On a submersible's starboard side a steel rail runs fore and aft above the keel and needs a prop near the bow. Take the keel's top face, on its centre line, as the origin. The prop starts there. The rail is a 90 mm tube, and the prop must meet its axis 140 mm further outboard, 360 mm further forward and 1,015 mm higher. The keel is 100 mm wide and flat on top. Knocks against the tender put up to 10 kN along the prop. It works in sea water down to 200 m, where the pressure is 2.0 MPa. Both neighbours are structural steel and get painted with it. Four a year.

The axis is √(140² + 360² + 1,015²) = 1,086 mm long and leans 21° from upright. I saw it from 60 x 4 mm S355 tube, with a mitre at the foot that lies flat on the keel and a 90 mm cope at the head that fits round the rail. At 60 mm it is narrower than both neighbours, so each weld can run all the way round.

Those welds seal the tube, so it must stand the sea from outside: 2.0 x 30 / 4 = 15 MPa. The knock adds 10,000 N / 704 mm² = 14 MPa. The tube yields endwise at 704 x 355 = 250 kN, and its buckling load as a pin-ended column is higher still, so strength is no issue. Stock tube with two cuts is all that it needs.

CAD program (FreeCAD, mm):

```python
"""Starboard strut. The solid's origin is the middle of its foot on the keel's top, and z runs up the tube's own axis, not upright.
The constants are places in the boat: x to port of its centre line, y aft, z up."""

import FreeCAD as App
import Part
from FreeCAD import Vector

KEEL_X = 860
KEEL_Z = 110
KEEL_W = 100
KEEL_TOP = KEEL_Z + KEEL_W / 2
RAIL_X = 1000
RAIL_Z = 1175
RAIL_D = 90
STRUT_D, STRUT_WALL, STRUT_FOOT_Y, STRUT_HEAD_Y = 60, 4, -40, -400
COPE_REACH = 130


def strut_place(side):
    """From the keel's top up to the rail; x lies against the way it leans."""
    foot, head = Vector(side * KEEL_X, STRUT_FOOT_Y, KEEL_TOP), Vector(side * RAIL_X, STRUT_HEAD_Y, RAIL_Z)
    way = (head - foot).normalize()
    x = way.cross(Vector(0, 0, 1)).cross(way).normalize()
    return App.Placement(foot, App.Rotation(x, way.cross(x), way, "ZXY")), (head - foot).Length


def strut_cope(side):
    start = Vector(side * RAIL_X, STRUT_HEAD_Y + COPE_REACH, RAIL_Z)
    return Part.makeCylinder(RAIL_D / 2, 2 * COPE_REACH, start, Vector(0, -1, 0))


side = -1

place, length = strut_place(side)
to_strut = place.inverse().toMatrix()

bottom = Vector(0, 0, -STRUT_D)
strut = Part.makeCylinder(STRUT_D / 2, length + STRUT_D, bottom)
strut = strut.cut(Part.makeCylinder(STRUT_D / 2 - STRUT_WALL, length + STRUT_D, bottom))

# All that lies below the keel's top
below = Part.makeBox(4 * STRUT_D, 4 * STRUT_D, 4 * STRUT_D, place.Base - Vector(2 * STRUT_D, 2 * STRUT_D, 4 * STRUT_D))
strut = strut.cut(below.transformed(to_strut))
strut = strut.cut(strut_cope(side).transformed(to_strut))

result = strut
Part.show(result)
```
